A servo motor's front ball bearing, 62 mm outside, sits in a flange against a shoulder, and something must hold its outer ring there when the shaft is pushed inward with 343 N. From the bearing's axis, the ring's flat face runs from 53.4 to 62 mm diameter and stands 0.2 mm proud of the flange's hub; the seal inside it must not be touched. The hub has M4 tapped holes on radius 36.5 mm at 90°, 210° and 330°, there is free room out to radius 55 mm, and the winding's end insulation comes within 4 mm of the bearing's face, but only outside radius 52 mm; inside radius 43 mm the winding and its insulation stay 8.5 mm behind that face. We build 5,000 motors a year.

The load is small: 343 N over three screws is 114 N each. A flat ring of 2 mm DC01 is enough. It ends well inside the insulation's high outer wall, so it leaves 6.5 mm to the insulation behind it, and the 2.2 mm heads of M4 button screws still leave 4.3 mm. It is pierced and blanked in one stroke of a compound die, tumbled to take the burrs off the face that they stand on, then zinc plated.

The 54 mm bore covers the outer ring's face almost fully, about 4 mm wide, and stays off the seal. Because the bearing stands 0.2 mm proud, the plate lands on the ring before it can reach the hub, so even a narrow bearing is clamped.

The outside is 85 mm, which leaves 3.75 mm of metal beyond the 4.5 mm screw holes. With no bends, no countersinks and no front or back, it can't be fitted the wrong way up.

The model, in build123d:

```python
"""Bearing retainer."""

import math
from build123d import *

CLEARANCE = {2.5: 2.7, 3: 3.4, 4: 4.5, 5: 5.5}
RELIEF_D = 54
RETAINER_D = 85
RETAINER_T = 2
RETAINER_SCREW_R = 36.5
TRIPOD = (90, 210, 330)  # where the three screws stand


def turn(point, degrees):
    c, s = math.cos(math.radians(degrees)), math.sin(math.radians(degrees))
    return (point[0] * c - point[1] * s, point[0] * s + point[1] * c)


def around(radius, angles):
    return [turn((radius, 0), angle) for angle in angles]


with BuildPart() as retainer:
    with BuildSketch():
        Circle(RETAINER_D / 2)
        Circle(RELIEF_D / 2, mode=Mode.SUBTRACT)
        with Locations(around(RETAINER_SCREW_R, TRIPOD)):
            Circle(CLEARANCE[4] / 2, mode=Mode.SUBTRACT)
    extrude(amount=RETAINER_T)

result = retainer.part
```
